- Side rail of a small tracked robot; it carries the two lower wheels of one track.
- Datum: middle of the rail's length and height. The axles are 64 mm each way along it and 8 mm below.
- One axle is a motor shaft, 4 mm thick with 0.3 mm of float, which passes through. The other is a clamped M4 screw.
- The driven end is the front on the left rail and the rear on the right rail.
- Motor mount: M4 screws 16 mm inboard of the driven axle, 8 mm above and below the datum.
- Cross member: M4 screws 8 mm above the datum, at mid-length and 16 mm further to the rear.
- Schools also bolt on parts with M4 holes on an 8 mm grid.
- The track turns at 29 mm radius round each axle and overhangs the rail.
- Carries half of an 11.4 N robot, indoors.
- 4,000 a year.

Every interface lies on an 8 mm grid, so I make the rail a plain drilled bar: three rows of 4.2 mm holes 8 mm apart, in nine columns 16 mm apart. That gives 24 × 144 mm. The ends stop 8 mm past the axles, and their furthest corner is 21.5 mm from the axle, inside the track's 29 mm.

The load is tiny: 5.7 × 128 / 4 = 182 N mm at mid-span. I can therefore hollow the 8 mm thickness with three open channels, which remove about 60% of the metal and leave 1.1 mm skins. Extruded 6063 gives that section directly; sawing, drilling and red anodising finish it.

The motor shaft needs more room than a screw, so its hole is 5.5 mm, leaving about 0.75 mm all round against 0.3 mm of float. I open that hole in both outer rows at one end. Turned end for end, the same rail then serves the other side.

CAD program (CadQuery, mm):

```python
"""Long beam."""

import cadquery as cq

GRID = 8
HOLE = 4.2
BEAM_W, BEAM_T, BEAM_PITCH = 24, 8, 2 * GRID
LONG_HOLES = 9
LONG = LONG_HOLES * BEAM_PITCH
CHANNEL, MIDDLE_CHANNEL, SLOT, BEAM_R = 5.8, 6.4, 3.5, 0.4
SHAFT_HOLE = 5.5  # the motor's shaft passes the rail with 0.75 all round
SHAFT_HOLES = [(GRID - LONG / 2, y) for y in (GRID, -GRID)]  # both rows, so that one rail serves for either side


def beam_section():
    return (
        cq.Sketch()
        .rect(BEAM_W, BEAM_T)
        .rect(MIDDLE_CHANNEL, CHANNEL, mode="s")
        .push([(0, BEAM_T / 2)])
        .rect(SLOT, BEAM_T, mode="s")
        .reset()
        .push([(-GRID, 0), (GRID, 0)])
        .rect(CHANNEL, CHANNEL, mode="s")
        .reset()
        .push([(-GRID, -BEAM_T / 2), (GRID, -BEAM_T / 2)])
        .rect(SLOT, BEAM_T, mode="s")
        .reset()
        .vertices()
        .fillet(BEAM_R)
        .reset()
    )


def beam(holes):
    return (
        cq.Workplane("YZ")
        .placeSketch(beam_section())
        .extrude(holes * BEAM_PITCH / 2, both=True)
        .copyWorkplane(cq.Workplane("XY", origin=(0, 0, BEAM_T / 2)))
        .rarray(BEAM_PITCH, GRID, holes, 3)
        .hole(HOLE)
    )


result = beam(LONG_HOLES).pushPoints(SHAFT_HOLES).hole(SHAFT_HOLE)
```
